A clean bench's air filter, 1,740 × 560 mm and 69 mm deep, is pressed forwards against a foam gasket. Five of these parts do the pressing, spread 425 mm apart along the filter's back. They come off when the filter is changed.

- The filter's back is an aluminium rim, 20 mm wide; the paper inside it must not be touched.
- Two M6 studs per part, 599 mm apart, one above and one below the filter, 18 and 21 mm from its edges. They end 16 mm behind the filter's back.
- A washer and a 7 mm high lock nut go on each stud.
- The gasket pushes back with about 1,100 N in all, taking 20 kPa for the foam: 220 N per part.
- Stud positions may be 1 mm out.
- Dry, coarsely filtered air.
- 2,000 a year.

Each part is a bar held at its ends and pressing just inside them. Each nut pulls 110 N up to 23 mm from the rim's edge, a moment of 2.5 N·m along the whole bar.

A folded channel in 2 mm DC01 takes that easily: 32 mm wide and 14 mm high, it sees about 13 MPa. A flat strip would need more steel to stay as straight. The channel's flat back lies on the rim and its legs point away from the filter, so nothing digs into the paper.

The bar is 619 mm long, 10 mm beyond each stud. Its holes are slots, 7 × 10 mm, long along the bar, so each stud may sit 2 mm off either way. The 2 mm web, washer and nut take 10.6 mm of the 16 mm of stud.

It is laser-cut, folded and zinc-plated, since paint would be crushed under the nuts.

The model, in CadQuery:

```python
"""Filter clamp. A channel across the filter's back, drawn toward the gasket by a nut at each end."""

import cadquery as cq

PLATE = 2
BEND_R = 2                                 # inside radius of the bends
HEPA_H = 560
HEPA_PLAY = 3
RAIL_STUD = 18
CLAMP_SPAN = HEPA_H + HEPA_PLAY + 2 * RAIL_STUD

y = CLAMP_SPAN / 2 + 10
hollow = (
    cq.Workplane("XY", origin=(0, 0, PLATE))
    .box(32 - 2 * PLATE, 2 * y, 14 - PLATE, centered=(True, True, False))
    .edges("|Y and <Z")
    .fillet(BEND_R)
)
slots = (
    cq.Workplane("XY")
    .pushPoints([(0, -CLAMP_SPAN / 2), (0, CLAMP_SPAN / 2)])
    .slot2D(3 + 7, 7, 90)
    .extrude(PLATE)
)
clamp = (
    cq.Workplane("XY")
    .box(32, 2 * y, 14, centered=(True, True, False))
    .edges("|Y and <Z")
    .fillet(BEND_R + PLATE)
    .cut(hollow)
    .cut(slots)
)

result = clamp
```
